The upper end of the robot's left thigh needs a cover. It closes the gap between the hip's drum and the turning thigh below. 40 a year, outdoors.

Datum: hip centre; x forward, y outward, z up, leg straight.
- Hip drum: 48 mm radius about the x axis, from x = -33 to 33.5. Its inner side is squared off at y = -46, with corners at z = ±33, 57 mm from the axis. The leg rolls about it, 25° inward and 60° outward.
- Bracket: lies before the drum, between x = 34.5 and 44.5, and reaches x = 52 below z = -34. Under the drum it carries a round plate, 81 mm across and centred on x = 30, from z = -89 to -82. Eight screws on a 50 mm circle about the x axis must be reachable from the front with this cover in place. A separate hatch closes that opening.
- Yaw drive: 80 mm diameter, upright at x = 30, from z = -89 down.
- Fixing: two M3 threads in the bracket's rear rim at x = -10, y = ±7, z = -85, entered from behind.
- Thigh cover: starts at z = -113, 92 mm across, centred on x = 30, and turns 60° each way.
- Pelvis: its side lies at y = -44, swelling to y = -30 about 70 mm above the hip. The thigh swings up past it by 120°.

A sleeve below and a shield in front: the drum fills everything between, so the cover can only rise ahead of it. I print it in PA12 powder with a 2.2 mm wall, since the shape would need a costly mould.

The lower end is all but round, 92 mm across and centred on the yaw axis, so its edge stays within 0.8 mm of the thigh's at any angle. It ends 1 mm above it.

Over the drum's height everything behind x = 34.5 is cut away, 1 mm clear of the drum's front.

The inner side is the difficult one. With the leg raised, it passes the pelvis where that bulges to y = -30. The wall there is cut back to y = -27.5 from the upper part down to z = -89. Below that the sleeve can be fully round again, because it passes in front of the pelvis.

Behind x = 30 the wall is cut further, to y = -18 down to z = -78. When the leg rolls 25° inward, a wall left at y = -27.5 would swing to y = -50 at z = -60 (27.5 cos 25° + 60 sin 25°), into the pelvis. The same cut frees the drum's lower corner, which then comes down to z = -49, close to the sleeve's top edge.

An oval of 60 x 77 mm in the front uncovers all eight screws. Two bosses at the rear take the M3 screws, with the heads sunk to leave 3 mm under them.

CAD program (CadQuery, mm):

```python
"""Left thigh top."""

import math
import cadquery as cq

YAW_X = 30
YAW_Z = 113
WALL = 2.2
UPPER_THIGH_ROWS = [(-112, -16, 76, 46, 2.1), (-80, -17, 76, 46, 2.2), (-50, -18, 75, 45, 2.4), (-15, -5, 67, 42, 2.9), (10, 5, 59, 40, 3), (28, 14, 52, 30, 2.8), (39, 26, 44, 10, 2.4)]
CLEARANCE = {2: 2.2, 2.5: 2.9, 3: 3.4, 4: 4.5, 5: 5.5, 6: 6.6}
LARGE_LENGTH = 57
MEDIUM_LENGTH = 54
ROLL_X = 31
DRUM = 48
YAW_DROP = 30  # the hip yaw drive ends so far below the thigh's seam, to pass under the pelvis


def evened(rows):
    """Rows at even steps on curves that pass through the given ones without overshoot."""
    steps = [math.hypot(b[0] - a[0], max(abs(v - u) for u, v in zip(a[1:4], b[1:4]))) for a, b in zip(rows, rows[1:])]
    rates = [[(v - u) / h for u, v in zip(a, b)] for a, b, h in zip(rows, rows[1:], steps)]
    slopes = [rates[0], *([2 * p * q / (p + q) if p * q > 0 else 0 for p, q in zip(a, b)] for a, b in zip(rates, rates[1:])), rates[-1]]
    out, count = [], 2 * len(rows) + 4
    for i in range(count):
        s, k = i * sum(steps) / (count - 1), 0
        while k < len(steps) - 1 and s > steps[k]:
            s, k = s - steps[k], k + 1
        t, h = s / steps[k], steps[k]
        out.append([(1 + 2 * t) * (1 - t) ** 2 * a + t * (1 - t) ** 2 * h * p + t * t * (3 - 2 * t) * b + t * t * (t - 1) * h * q
                    for a, b, p, q in zip(rows[k], rows[k + 1], slopes[k], slopes[k + 1])])
    return out


def skin(rows, wall=0.0):
    """The smooth body through the rows or, with a wall, the room inside it, which runs out past the foot and is shut at the top."""
    rows = evened(rows)
    if wall:
        near = [(rows[max(k - 1, 0)], rows[min(k + 1, len(rows) - 1)]) for k in range(len(rows))]
        moved = []
        for row, (a, b) in zip(rows, near):
            grow = [way * (b[i] - a[i]) / (b[0] - a[0]) for i, way in ((1, -1), (2, 1), (3, 1))]
            steep = sum(grow) / 3
            slide = wall * steep / math.hypot(1, steep)
            back, front, side = (wall * math.hypot(1, g) - g * slide for g in grow)
            moved.append([row[0] + slide, row[1] + back, row[2] - front, max(row[3] - side, 1.5), row[4]])
        moved[0][0] = rows[0][0] - 0.5
        moved[-1][0] = rows[-1][0] - wall
        rows = moved
    wires = []
    for z, back, front, half, n in rows:
        points = []
        for k in range(24):
            c, s = math.cos(math.radians(195 + 15 * k)), math.sin(math.radians(195 + 15 * k))
            r = (abs(c) ** n + abs(s) ** n) ** (-1 / n)
            points.append(cq.Vector((back + front) / 2 + (front - back) / 2 * r * c, half * r * s, z))
        wires.append(cq.Wire.assembleEdges([cq.Edge.makeSpline(points, periodic=True, parameters=list(range(25)))]))
    return cq.Workplane(obj=cq.Solid.makeLoft(wires))


def block(x, y, z, edges, radius):
    """A block between the given limits, with the selected edges rounded."""
    return (
        cq.Workplane("XY", origin=(x[0], y[0], z[0]))
        .box(x[1] - x[0], y[1] - y[0], z[1] - z[0], centered=False)
        .edges(edges)
        .fillet(radius)
    )


def bolt_plane(angle):
    """The seat of a bolt that points outward from the yaw axis."""
    c, s = math.cos(math.radians(angle)), math.sin(math.radians(angle))
    return cq.Plane(origin=(YAW_X + 40.5 * c, 40.5 * s, YAW_BACK + 3.7), xDir=(0, 0, 1), normal=(c, s, 0))


HIP_DRUM = (ROLL_X - LARGE_LENGTH - 7, ROLL_X + 2.5)
YAW_BACK = MEDIUM_LENGTH - YAW_Z - YAW_DROP
THIGH_TOP_BOLTS = [bolt_plane(a) for a in (170, 190)]
HATCH = ((-30, 30), (-44, 33), 29.9)  # the oval over the hip roll flange's screws


def make_left_thigh_top():
    """Sleeve round the top of the hip yaw drive, rising in front of the hip drum; open on the inside, where it passes the pelvis."""
    part = skin(UPPER_THIGH_ROWS).cut(skin(UPPER_THIGH_ROWS, WALL))

    # bosses, trimmed in the middle of the shell's wall
    room = skin(UPPER_THIGH_ROWS, WALL / 2)
    for plane in THIGH_TOP_BOLTS:
        part = part.union(room.intersect(cq.Workplane(plane).circle(4).extrude(20)))

    part = part.cut(block((-60, HIP_DRUM[1] + 1), (-60, 60), (-DRUM - 1.5, 70), "|Y", 6))
    inner_side = (
        cq.Workplane("YZ", origin=(-30, 0, 0))
        .polyline([(-60, -8), (-39, -8), (-27.5, -33), (-27.5, -89), (-60, -89)])
        .close()
        .extrude(129)
        .edges(cq.selectors.NearestToPointSelector((34.5, -27.5, -33)))
        .fillet(20)
        .edges(cq.selectors.NearestToPointSelector((34.5, -27.5, -89)))
        .fillet(14)
    )
    part = part.cut(inner_side)
    part = part.cut(block((-30, 30), (-60, -18), (-78, 0), "|Y", 4))
    part = part.cut(block((46, 99), HATCH[0], HATCH[1], "|X", HATCH[2]))

    for plane in THIGH_TOP_BOLTS:
        part = part.cut(cq.Workplane(plane).circle(CLEARANCE[3] / 2).extrude(20))
        part = part.cut(cq.Workplane(plane).workplane(offset=3).circle(6.2 / 2).extrude(17))
    return part


result = make_left_thigh_top()
```
